Two shafts in a gearbox each run in a pair of sealed ball bearings, and this part keeps the inner rings of each pair apart.
- Shaft journals: 17.01 mm.
- On the output shaft, the outer rings rest on the two sides of a housing step 2.5 mm long, with a 27 mm bore. The bearings must keep their own internal play.
- On the input shaft, the same distance is wanted between two 17 x 35 x 8 mm bearings.
- The bearing seals begin at 20.5 mm diameter and must not be touched.
- Axial force: up to 500 N, and the pressing force when the bearings are fitted.
- Quantity: 3,000 a year, two per gearbox.

If the inner rings stood closer or further apart than the outer ones, the bearings would be loaded against each other. The spacer is therefore exactly as long as the housing step, 2.5 mm, and its faces matter most.

It is a plain ring, turned from free-cutting steel bar and faced to length in a collet. The 17.1 mm bore slides over the journal. The outside is 20.5 mm, which covers the inner ring's face and stops where the seal begins.

After the edge chamfers, about 78 mm² of face remains, so 500 N gives only 6 MPa. Plain unhardened steel is enough.

The part in CadQuery (millimetres):

```python
"""Bearing spacer."""

import cadquery as cq

EDGE, FINE_EDGE = 0.3, 0.1
SPACER_D, SPACER_BORE, SPACER = 20.5, 17.1, 2.5

outside = SPACER_D
bore = SPACER_BORE
length = SPACER

spacer = (
    cq.Workplane("XY")
    .circle(outside / 2)
    .circle(bore / 2)
    .extrude(length)
    .edges("%CIRCLE")
    .edges(cq.selectors.RadiusNthSelector(-1))
    .chamfer(FINE_EDGE)
    .edges("%CIRCLE")
    .edges(cq.selectors.RadiusNthSelector(0))
    .chamfer(EDGE)
)

result = spacer
```
